This wall closes the front of an outdoor machine's housing between two posts at 1,200 mm left and right of the middle, from a base rail up to the roof's lip at 940 mm. All positions are from the middle of its lower edge, left positive. A 13 kg cover of 1,100 × 680 mm, with a 30 mm gasket round its edge, is centred at (0, 355). From its own centre, it has M5 screws at ±535 across with ±325 and 0 up, and at ±180 with ±325, and hangs on 8 mm pins at ±360, +325. Power inlet: (900, 150), 70 mm body, M5 on an 85 mm square. Main switch: (900, 350), 22 mm, M5 on a 68 mm square. Key switch: (1,080, 350), 22 mm. M20 sockets: (±1,080, 150). M8 earth: (−895, 120). Thirty a year.

Posts, rail and roof lip already frame this wall, so it needs no flanges: a flat sheet of 2,400 × 940 mm, welded along its edges. I use 2 mm DC01, which welds and paints well, and one pass of the laser makes every hole.

The opening is 1,040 × 620 mm, the cover less its 30 mm gasket all round, with corners of 10 mm. A strip of 45 mm remains below it.

An M5 thread in 2 mm sheet would have only two and a half turns to hold a 13 kg cover. Its ten screws therefore get 7 mm holes for rivet nuts. The hanging pins are pressed into 8 mm holes. The fittings have clearance holes: 72 mm for the inlet, 22.3 mm for the two switches, 20.3 mm for the sockets, 5.5 mm for their M5 screws and 9 mm for the earth bolt.

CAD program (CadQuery, mm):

```python
"""Middle front panel."""

import cadquery as cq

SIDES = (1, -1)  # left, right
CLEAR = {3: 3.4, 4: 4.5, 5: 5.5, 6: 6.6, 8: 9, 10: 11, 14: 15.5, 20: 22}  # clearance holes
BED_PITCH = 1790
SMALL_RIVET_NUT_HOLE = 7
HOOD_H = 990
SKIN = 2
ROOF_LIP = 50
POST_Y = 1200
SERVICE, SERVICE_Z, SERVICE_LAP = (1040, 620), 355, 30  # the opening's width and height, the height of its middle, and the cover's lap all round it
CLINCH_STUD = (8, 20)
SERVICE_STUD_Y = 360
KEY_AT = (1080, 350)
PANEL_HOLE = 22.3
INLET_AT, INLET_HOLE, INLET_BOLTS, DATA_AT, DATA_HOLE = (900, 150), 72, 85, (-1080, 150), 20.3
MAIN_SWITCH_AT = (900, 350)
MAIN_SWITCH_SCREWS = 68
PENDANT_SOCKET_AT = (1080, 150)
HOOD_EARTH_AT = (-BED_PITCH / 2, 120)


def corners(length, width):
    return [(i * length / 2, j * width / 2) for i in SIDES for j in SIDES]


def about(length):
    return -length / 2, length / 2


SERVICE_SCREWS = [*corners(*[size + SERVICE_LAP for size in SERVICE]), *corners(360, SERVICE[1] + SERVICE_LAP), *[(x, 0) for x in about(SERVICE[0] + SERVICE_LAP)]]
SERVICE_STUDS = [(s * SERVICE_STUD_Y, (SERVICE[1] + SERVICE_LAP) / 2) for s in SIDES]

MAIN_SWITCH_POINTS = [(MAIN_SWITCH_AT[0] + y, MAIN_SWITCH_AT[1] + z) for y, z in corners(MAIN_SWITCH_SCREWS, MAIN_SWITCH_SCREWS)]

service_opening = (
    cq.Workplane("YZ", origin=(0, 0, SERVICE_Z))
    .rect(*SERVICE)
    .extrude(SKIN)
    .edges("|X")
    .fillet(10)
)

panel = (
    cq.Workplane("XY")
    .box(SKIN, 2 * POST_Y, HOOD_H - ROOF_LIP, centered=(False, True, False))
    .cut(service_opening)
    .copyWorkplane(cq.Workplane("YZ", origin=(0, 0, SERVICE_Z)))
    .pushPoints(SERVICE_SCREWS)
    .circle(SMALL_RIVET_NUT_HOLE / 2)
    .cutThruAll()
    .pushPoints(SERVICE_STUDS)
    .circle(CLINCH_STUD[0] / 2)
    .cutThruAll()
    .copyWorkplane(cq.Workplane("YZ"))
    .pushPoints([HOOD_EARTH_AT])
    .circle(CLEAR[8] / 2)
    .cutThruAll()
    .pushPoints([INLET_AT])
    .circle(INLET_HOLE / 2)
    .cutThruAll()
    .pushPoints([(INLET_AT[0] + y, INLET_AT[1] + z) for y, z in corners(INLET_BOLTS, INLET_BOLTS)])
    .circle(CLEAR[5] / 2)
    .cutThruAll()
    .pushPoints([KEY_AT, MAIN_SWITCH_AT])
    .circle(PANEL_HOLE / 2)
    .cutThruAll()
    .pushPoints(MAIN_SWITCH_POINTS)
    .circle(CLEAR[5] / 2)
    .cutThruAll()
    .pushPoints([DATA_AT, PENDANT_SOCKET_AT])
    .circle(DATA_HOLE / 2)
    .cutThruAll()
)

result = panel
```
